The rear wing's spar on our drone has a 9 mm plywood web between two carbon caps. Near the root the web is overloaded in shear, and we want it reinforced from behind without changing it.

Take the outer face of the wing's root rib as datum, x outward. The web starts at x = 2.5. The wing's joining tube passes its load to the web through two metal tongues, 16 mm wide and 14 mm high, with their middles at x = 8 and 341 and 12 mm above the chord plane. They come through the web from the front and can reach 6 mm beyond it. Between them the web carries 3 kN at ultimate load.

The gap between the caps is about 50 mm high at the root, 31 mm at the outer tongue and 29 mm at x = 382. Its lower edge lies 6, 3 and 3 mm below the chord plane there. The caps stand out 5.5 mm behind the web. Ribs behind can be shortened. Dry, up to 60 °C in the sun. 120 a year.

Beside the outer tongue the web is only 31 mm high: 3,000 N / (9 x 31) = 10.8 MPa, too much for plywood in shear. A further 4 mm brings it to 7.4 MPa. It also stays within the caps' 5.5 mm, so it can be bonded to both of them as well as to the web.

I use plywood again. It is as stiff as the web, so the two share the load by thickness, and it glues the same way. It is laser-cut and varnished outside the glue faces.

The piece starts level with the web and ends at x = 382, some 33 mm past the outer tongue, where the prising is over. Its edges follow the caps. An open notch at the root end and a slot of 16.3 x 14.2 mm further out let the tongues through, to be bonded in both layers. One shape serves left and right, turned over.

The model, in FreeCAD:

```python
"""Spar doubler. Bonded to the rear web and both its caps, where the joiner's two rings prise them.
The wing's sizes count x from the aircraft's middle, with the root rib's outer face at 208; the finished part counts x from that face."""

import math
import FreeCAD as App
import Part
from FreeCAD import Vector

BOND, PLAY = 0.1, 0.2  # epoxy line between bonded pieces; across a bonded tab or tube
EDGE = 0.75  # half thickness of a trailing edge
WING_WALL = 1.4
UPPER = (0.1, 0.32, 0.6)
LOWER = (0.03, 0.14, 0.22)
REAR_ROWS = [(60, 1670, 2375, 1), (140, 1745, 2335, 1), (205, 1790, 2310, 1), (300, 1832, 2283, 1), (400, 1868, 2258, 1),
             (500, 1895, 2239, 1), (600, 1916, 2225, 1), (800, 1946, 2207, 1), (1035, 1972, 2200, 1), (1500, 2005, 2200, 1),
             (2000, 2042, 2200, 1), (2370, 2069, 2200, 1), (2430, 2084, 2200, 1), (2480, 2118, 2200, 1), (2520, 2156, 2200, 1),
             (2550, 2187, 2200, 1)]
ROOT_RIB_T = 3
SPAR_T = 9
CAP = (20, 3)
RING_T = 16
RING_TONGUE = 14
DOUBLER_T, DOUBLER_END = 4, 590  # plywood behind the rear web, from the root to past the joiner rib


def sin(degrees):
    return math.sin(math.radians(degrees))


def cos(degrees):
    return math.cos(math.radians(degrees))


def faired(rows, x):
    """The row at x, on curves that pass through the given rows and never overshoot them."""
    k = min(max(sum(r[0] <= x for r in rows) - 1, 0), len(rows) - 2)
    step = rows[k + 1][0] - rows[k][0]
    t, out = (x - rows[k][0]) / step, []
    for i in range(1, len(rows[0])):
        rates = [(rows[j + 1][i] - rows[j][i]) / (rows[j + 1][0] - rows[j][0]) for j in (max(k - 1, 0), k, min(k + 1, len(rows) - 2))]
        p, q = (2 * a * b / (a + b) * step if a * b > 0 else 0 for a, b in zip(rates, rates[1:]))
        out.append((1 + 2 * t) * (1 - t) ** 2 * rows[k][i] + t * (1 - t) ** 2 * p + t * t * (3 - 2 * t) * rows[k + 1][i] + t * t * (t - 1) * q)
    return out


def steepness(rows, x):
    """For each column, how much thicker a wall is across the section than square to the surface."""
    return [math.hypot(1, b - a) for a, b in zip(faired(rows, x - 0.5), faired(rows, x + 0.5))]


def skin_height(rows, shape, x, y, wall=0):
    """Height of a wing's or fin's skin over its chord plane; with a wall, of the skin's inner face."""
    nose, tail, share = faired(rows, x)
    chord, (high, peak, straight) = tail - nose, shape
    bend = high * share / ((straight - peak) * (2 - straight - peak))

    def outer(d):
        s = max(d, 0) / chord
        if s < peak:
            return (EDGE + high * share * chord) * (1 - (1 - s / peak) ** 2) ** 0.56
        return EDGE + chord * (high * share - bend * (s - peak) ** 2 if s < straight else 2 * bend * (straight - peak) * (1 - s))
    sweep = steepness(rows, x)[0]
    return min(outer(y - nose + wall * sweep * sin(a)) - wall * cos(a) for a in range(-90, 30, 6)) if wall else outer(y - nose)


class Wing:
    """A left wing. Its sizes are in its own frame: x along the span, y aft, z square to the chord plane."""

    def __init__(self, rows, root, spar, caps, joiner):
        self.rows = rows
        self.root = root  # the seam
        self.spar = spar  # y at the root rib, then x and y of its outer end
        self.caps = caps  # x at which the spar's caps end
        self.joiner = joiner  # y, z, diameter, outer end

    def height(self, up, x, y, wall=0):
        return up * skin_height(self.rows, UPPER if up > 0 else LOWER, x, y, wall)


REAR = Wing(REAR_ROWS, root=205, spar=(2024, 2380, 2087), caps=2210, joiner=(2000, 12, 30, 560))


def band(*sides):
    """A face bounded by splines through each list of points, with straight lines between them."""
    edges = []
    for side, following in zip(sides, (*sides[1:], sides[0])):
        curve = Part.BSplineCurve()
        curve.interpolate(side)
        edges += [curve.toShape(), Part.LineSegment(side[-1], following[0]).toShape()]
    return Part.Face(Part.Wire(edges))


def web_edges(inner, place, thickness, stations):
    """The upper and lower edge of a flat piece that stands between two skins. inner(up, x, y) is a skin's inner face."""
    def meets(up, s, face):
        p = place.multVec(Vector(s, 0, face))
        return inner(up, p.x, p.y)
    return [[(s, up * min(up * meets(up, s, face) for face in (-thickness / 2, thickness / 2))) for s in stations] for up in (1, -1)]


def spar_place(wing):
    """x along the spar from the root rib, y up, z forward."""
    start = Vector(wing.root + ROOT_RIB_T, wing.spar[0], 0)
    along = (Vector(*wing.spar[1:], 0) - start).normalize()
    up = Vector(0, 0, 1)
    return App.Placement(start, App.Rotation(along, up, along.cross(up), "XYZ"))


def spar_station(wing, x):
    return (x - wing.root - ROOT_RIB_T) / spar_place(wing).Rotation.multVec(Vector(1, 0, 0)).x


def cap_edges(wing, depth=0):
    """The upper and the lower cap along the spar, at a depth under the faces that lie on the skins."""
    start, end = 2.5, spar_station(wing, wing.caps)
    stations = [start + (end - start) * (k / 24) ** 1.6 for k in range(25)]
    edges = web_edges(lambda up, x, y: wing.height(up, x, y, WING_WALL + BOND), spar_place(wing), CAP[0], stations)
    return [[Vector(s, t - up * depth, 0) for s, t in edge] for up, edge in zip((1, -1), edges)]


def ring_x(wing):
    """The middles of the root block and of the joiner rib."""
    return wing.root + ROOT_RIB_T + RING_T / 2, wing.joiner[3] - RING_T / 2 - 3


DOUBLER_PLACE = spar_place(REAR) * App.Placement(Vector(0, 0, -(SPAR_T + BOND + DOUBLER_T) / 2), App.Rotation())

origin, x_dir = DOUBLER_PLACE.Base, DOUBLER_PLACE.Rotation.multVec(Vector(1, 0, 0))
upper, lower = cap_edges(REAR, CAP[1] + BOND / 2)
profile = band(upper, lower[::-1])
doubler = profile.extrude(Vector(0, 0, DOUBLER_T / 2)).fuse(profile.extrude(Vector(0, 0, -DOUBLER_T / 2)))
doubler = doubler.common(Part.makeBox(spar_station(REAR, DOUBLER_END), 100, 2 * DOUBLER_T, Vector(0, -50, -DOUBLER_T)))

width, height = (RING_T + DOUBLER_T * x_dir.y) / x_dir.x + PLAY, RING_TONGUE + PLAY
for x in ring_x(REAR):
    corner = Vector((x - origin.x) / x_dir.x - width / 2, REAR.joiner[1] - height / 2, -DOUBLER_T)
    doubler = doubler.cut(Part.makeBox(width, height, 2 * DOUBLER_T, corner))

result = doubler.removeSplitter()
Part.show(result)
```
